Piston rod that opens and shuts a toy's grab. The grab can also be turned by hand, and the rod turns with it.

Distances from the bottom of the bore, grab shut:
- Barrel: bore 13 mm, mouth at 27, closed by a cap with a round hole of 6.7.
- Rubber cup on the front: cavity 7.5 in diameter from 1.6 to 3.1, then 5.25, ending at 6.0.
- Carrier: a rectangular opening 4.7 × 5.1, from 56.4 to 58.0, turns the rod.
- Hub: a wall from 75.6 to 78.6 with an opening 3.7 × 3.3, and behind it a pocket 7.4 × 5.8 and 3 deep. The hub is pushed on once and must stay.

Stroke 10.0, ended by the piston on the cap. The rod pushes the hub with up to 80 N and pulls it with about 10 N.

Yearly need: 50,000.

A bar of 4.4 × 4.8 mm suits both openings: its flats turn with the carrier, and its corners run in the cap's round hole. Grooves along two sides leave a 1.8 mm web, so from 18 mm on the long ABS bar cools without sinking. Nearer the piston the grooves would cut into the ribs, and a bar that began at the guide disc would be solid for 11 mm, 4.4 × 4.8 mm, and would sink or hold voids. So the bar begins at 16 mm, 1 mm before the ribs end, and only 2 mm of it is solid; up to there the 1.6 mm ribs alone, some 34 mm² in section, carry the 80 N at 2.4 MPa.

The push is the large force, so it goes through a shoulder at 75.6 mm that bears on the hub. About 6 mm² of contact at 80 N gives 13 MPa. The pull is small and can hang on a snap.

For that the end is split into two prongs, together 3.4 × 3 mm, with 0.6 mm barbs that open out in the hub's pocket. The slit runs 7 mm back into the bar, so the bending is spread over some 10 mm. It is 1.2 mm wide, enough for both prongs to close by 0.45 mm.

At the other end are a knob for the cup, a 12.8 mm guide disc, and ribs that reach the cap after 10.0 mm. The injection mould parts along the axis.

The part in CadQuery (millimetres):

```python
"""Grab rod."""

import math
import cadquery as cq

DRAFT = 0.6
LATCH = 0.2
MASTER_BORE = 13
CUP_L = 6
PISTON_L = 7.2
KNOB_X0, KNOB_X1, KNOB_UNDER = 1.6, 3.1, 2.75  # the knob lies so far inside the bore; its shoulder stands ahead of the cup's waist, so that suction can't roll the cup off
KNOB_NECK = 0.7  # of the knob's diameter
BAR_W, BAR_H = 4.4, 4.8  # the bar's section, along the parting and square to it
GRAB_BOTTOM = 22.5
GRAB_L = 27
CLAW_RANGE = (-5, 25)
CARRIER_X = 87
LINK_FOOT, HINGE, EAR = (CARRIER_X, 16.7), (112.5, 13), (103.5, 26.6)
HUB_L = 6
HUB_POCKET = (7.4, 5.8, 3)


def polar(length, angle, start=(0, 0)):
    return start[0] + length * math.cos(math.radians(angle)), start[1] + length * math.sin(math.radians(angle))


def bearing(a, b):
    return math.degrees(math.atan2(b[1] - a[1], b[0] - a[0]))


def turned(point, angle, origin=(0, 0)):
    return polar(math.hypot(*point), bearing((0, 0), point) + angle, origin)


def both_sides(points):
    return [*points, *((x, -y) for x, y in reversed(points))]


LINK_L = math.dist(LINK_FOOT, EAR)


def hub_travel(shut):
    """How far the hub stands from its drawn place when the claws are shut by so many degrees."""
    dx, r = turned((EAR[0] - HINGE[0], EAR[1] - HINGE[1]), -shut, (0, HINGE[1]))
    return LINK_FOOT[0] + math.sqrt(LINK_L**2 - (r - LINK_FOOT[1]) ** 2) - dx - HINGE[0]


TRAVEL = [hub_travel(a) for a in reversed(CLAW_RANGE)]
STROKE = TRAVEL[1] - TRAVEL[0]


def pad_both(x0, x1, w, half):
    """A rectangle extruded to both sides of the parting; what is higher than 3 gets the usual draft."""
    return (
        cq.Workplane("XY")
        .center((x0 + x1) / 2, 0)
        .rect(x1 - x0, w)
        .extrude(half, both=True, taper=DRAFT if half > 3 else 0)
    )


def lathe(points):
    """A profile of (x, radius) revolved about X."""
    return cq.Workplane("XY").polyline(points).close().revolve(360, (0, 0, 0), (1, 0, 0))


def cross(x0, x1, w):
    return pad_both(x0, x1, w, 0.8).union(pad_both(x0, x1, 1.6, w / 2))


def knob(bore):
    """The outline, as (x, radius), of the knob on which a cup snaps."""
    r = bore / 2 - KNOB_UNDER
    return [(KNOB_X0, 0), (KNOB_X0 + 0.05, r - 0.9), (KNOB_X0 + 1.2, r), (KNOB_X1 - 0.05, r)]


def piston(bore, reach):
    """The cup's knob, a guide disc behind the cup, and four ribs that meet the cap when it is right out; x = 0 is the cup's nose."""
    r, neck = bore / 2 - 0.1, KNOB_NECK * (bore / 2 - KNOB_UNDER)
    return (
        lathe([*knob(bore), (KNOB_X1, 0)])
        .union(cross(KNOB_X1 - 0.5, CUP_L + 0.5, 2 * math.sqrt(neck**2 - 0.8**2)))
        .union(lathe([(CUP_L, 0), (CUP_L + 0.07, r), (PISTON_L - 0.07, r), (PISTON_L, 0)]))
        .union(cross(PISTON_L - 0.5, reach, bore - 1.4))
    )


GRAB_PISTON = GRAB_BOTTOM - TRAVEL[0]
PRONG_W, PRONG_H, PRONG_BARB = 3.4, 3, 0.6

shoulder, catch = HINGE[0] - HUB_L - GRAB_PISTON, HINGE[0] - HUB_POCKET[2] - GRAB_PISTON + LATCH

rod = piston(MASTER_BORE, GRAB_L - STROKE)
rod = rod.union(pad_both(GRAB_L - 11, shoulder, BAR_W, BAR_H / 2))  # from just inside the ribs' end, so that no thick bar lies behind the disc
groove = cq.Workplane("XY").box(shoulder + 1 - (GRAB_L - 9), 1.8, BAR_H / 2 - 0.9, centered=(False, True, True))
for s in (-1, 1):
    rod = rod.cut(groove.translate((GRAB_L - 9, 0, s * (BAR_H / 2 + 0.9) / 2)))

# split end that snaps into the hub
w = PRONG_W / 2
prong = (
    cq.Workplane("XY")
    .polyline(both_sides([(shoulder - 1, w), (catch, w), (catch, w + PRONG_BARB), (catch + 0.4, w + PRONG_BARB), (catch + 2.2, w - 0.4)]))
    .close()
    .extrude(PRONG_H / 2, both=True)
)
rod = rod.union(prong).cut(pad_both(shoulder - 7, catch + 3, 1.2, PRONG_H / 2))

result = rod
```
